- Carries the two pinions that steer a vehicle's front fork, in mesh with a gear on the fork's stem. 100 a year.
- Datum: stem axis, x to the left, y rearward, z from this part's underside.
- Stem: 17 mm journal for a 6003 bearing (35 × 10), from z −0.5 to 11.5. A 45 mm nut ends 2 below the underside.
- Gears: module 2, 124 and 20 teeth.
- Column pinion at x 0, y 144: housing with 44 barrel, 62 flange underneath, four M4 on 53.
- Steering motor at x 104.4, y 99.2, on top: 60 pilot, four M5 on 75.
- Encoder on top: M4 at x ±36. Gear cover: M5 at x ±100, y −41.
- Four posts, 22 diameter with M8 bolts, at x ±155, y −25 and 145. They stand on a weldment, up to 1 out of place.
- Room: x ±190, y to 178.
- Load: 200 N m peak about the stem, 1,716 N at the motor's teeth.

Good mesh needs both pinions 144 mm from the stem, whatever the weldment does. So the plate takes its position from the stem itself, through the bearing, and the posts only hold it. Their holes are 10 mm for M8 bolts, which gives 1 mm each way.

It is 12 mm 6061-T6 plate, laser cut to 360 × 225 mm over its bulge. The bearing seat and the 44 and 60 mm pilots are then bored in one set-up, because the centre distances depend on nothing else. A welded bracket would need the same boring after it had warped.

The bearing seat is 10.5 mm deep from the top, over a 30 mm hole, so a lip of 1.5 mm holds the bearing from below. The rear edge bulges to y 175 to back the column housing's whole flange.

The peak force at the motor's teeth puts up to 650 N on a post, if the posts take all of it and the bearing none. An M8 bolt tightened to 15 kN holds 1,500 N by friction, even at a coefficient of 0.1. Motor, encoder and cover screws go into tapped holes; the housing's pass through.

The model, in CadQuery:

```python
"""Gear bridge."""

import math
import cadquery as cq

THICK = 12
CLEAR = {3: 3.4, 4: 4.5, 5: 5.5, 6: 6.6, 8: 9, 10: 11, 12: 13.5}
MODULE = 2
COLUMN_HOUSING = (44, 50)
COLUMN_FLANGE = (62, 6)
COLUMN_CIRCLE = 53
GEAR_TEETH = 124
PINION_TEETH = 20
BRIDGE_POSTS = ((-155, 155), (-25, 145))
BRIDGE_MARGIN = 25
COLUMN_BEARING = (17, 35, 10)
PILOT_SEAT = 10.5
BRIDGE_HOLE = 10
GEAR_GUARD_SCREWS = ((100, -41), (-100, -41))
GEARMOTOR_PILOT, GEARMOTOR_CIRCLE, ENCODER_PITCH = 60, 75, 72
PRESS = 0.02


def polar(r, angle):
    return r * math.cos(math.radians(angle)), r * math.sin(math.radians(angle))


MESH = MODULE * (GEAR_TEETH + PINION_TEETH) / 2
MOTOR_ANGLE = 15 * 360 / GEAR_TEETH
GEARMOTOR_AT = polar(MESH, MOTOR_ANGLE)
POSTS = [(x, y) for x in BRIDGE_POSTS[0] for y in BRIDGE_POSTS[1]]

(x0, x1), (y0, y1) = BRIDGE_POSTS

bridge = (
    cq.Workplane("XY")
    .center((x0 + x1) / 2, (y0 + y1) / 2)
    .rect(x1 - x0 + 2 * BRIDGE_MARGIN, y1 - y0 + 2 * BRIDGE_MARGIN)
    .extrude(THICK)
    .edges("|Z")
    .fillet(15)
    .union(cq.Workplane("XY").center(0, MESH).circle(COLUMN_FLANGE[0] / 2).extrude(THICK))
)

# Main shaft, with the bearing seat from above
bridge = (
    bridge.faces(">Z")
    .workplane(origin=(0, 0, THICK))
    .cboreHole(30, COLUMN_BEARING[1] - PRESS, PILOT_SEAT)
)

# Column housing and its screws
bridge = (
    bridge.faces(">Z")
    .workplane(origin=(0, MESH, THICK))
    .hole(COLUMN_HOUSING[0])
    .faces(">Z")
    .workplane(origin=(0, MESH, THICK))
    .polarArray(COLUMN_CIRCLE / 2, 45, 360, 4)
    .hole(CLEAR[4])
)

# Gearmotor pilot and its screws
bridge = (
    bridge.faces(">Z")
    .workplane(origin=(*GEARMOTOR_AT, THICK))
    .hole(GEARMOTOR_PILOT)
    .faces(">Z")
    .workplane(origin=(*GEARMOTOR_AT, THICK))
    .polarArray(GEARMOTOR_CIRCLE / 2, 0, 360, 4)
    .hole(5)
)

# Gear guard, posts and encoder
for points, d in (
    (GEAR_GUARD_SCREWS, 5),
    (POSTS, BRIDGE_HOLE),
    ([(ENCODER_PITCH / 2, 0), (-ENCODER_PITCH / 2, 0)], 4),
):
    bridge = bridge.faces(">Z").workplane(origin=(0, 0, THICK)).pushPoints(points).hole(d)

result = bridge
```
